A show figure's head nods about a cross axis, the datum. We need the beam that carries the head forward from it.

At the rear it joins a round hub, 38 mm in diameter, on the axis. Ahead of the axis, in order: a wire hoop that meets both sides at 96 mm; a motor's plate against the left side, from 109 to 152 mm; a horn's seat plate, 58 mm long, centred at 176 mm, whose underside lies 10 mm above the axis; a second hoop at 226 mm; and a 16 mm bearing tube that runs crosswise at 242 mm, with its top 10 mm below the axis. As the head nods, the beam dips into a slot 28 mm wide.

Worst load: 200 N in any direction on the horn, at a point 462 mm ahead of the axis and 672 mm above it. 20 beams a year.

Seat plate and bearing tube lie 10 mm above and below the axis, so the beam is 20 mm high. Pushed sideways, the tall horn twists it as well as bending it, which calls for a closed section. I take square tube, 20 × 20 × 2.5 mm; its flat faces suit everything that is welded on, and it leaves 4 mm on each side in the slot.

The push acts up to 805 mm from the hub's face: 161 N m over a section modulus of 844 mm³ is 191 MPa. A push halfway between that one and sideways is worse: 114 N m upright, 63 N m sideways and 95 N m of twist put 192 MPa of bending and 63 MPa of shear on a rounded corner, together 221 MPa. S235 would be at 0.94 of its yield, with welds right there. I take S355, which is at 0.62.

It is sawn square at both ends, 233 mm long. That takes it from the hub to 10 mm past the bearing tube's axis, so the tube is welded along its full contact. The hub is round, so the beam's square end touches it only at mid-height: the top and bottom walls, which bear most of the bending, stand 1.5 mm off it inside and 2.8 mm outside. A fillet laid over that gap is not enough, so I call for a butt weld there that fills it through the whole 2.5 mm wall; the gap lets the arc reach the wall's inner edge. The weld runs on round the sides, where the gap closes toward mid-height. The lever that nods the head also goes on the hub, 3 mm from the beam's left side, where it would be in the torch's way. So the beam is welded on first, and the weld on that side stands out 2.5 mm at most.

CAD program (build123d, mm):

```python
"""Boom, along x and centred on the origin, with z up. Its rear end is at +x; the head's cross axis, the datum, runs along y at x = 135.5, z = 0.

Steel S355. At the rear end's top and bottom, the weld fills the gap to the round hub through the whole wall; it is made before the nod lever goes on.
"""

import math
from build123d import *

SIDES = (1, -1)  # the tube's rear and front ends
TURN_Y = 40  # the head's upright axis
NOD_Y = TURN_Y - 60
FEELER_Y = -262
TUBE_R = 3
HUB_D = 38
BOOM, BOOM_WALL = 20, 2.5


def sin(degrees):
    return math.sin(math.radians(degrees))


def cos(degrees):
    return math.cos(math.radians(degrees))


BOOM_L = NOD_Y - HUB_D / 2 - FEELER_Y + BOOM / 2
length = BOOM_L
mitre = 0
size = BOOM
wall = BOOM_WALL

with BuildPart() as tube:
    with BuildSketch(Plane.YZ):
        RectangleRounded(size, size, TUBE_R)
        RectangleRounded(size - 2 * wall, size - 2 * wall, TUBE_R - wall, mode=Mode.SUBTRACT)
    extrude(amount=length / 2, both=True)
    for side in SIDES if mitre else ():
        split(bisect_by=Plane((side * (length - size) / 2, 0, 0), z_dir=(-side * cos(mitre), -sin(mitre), 0)))

result = tube.part
```
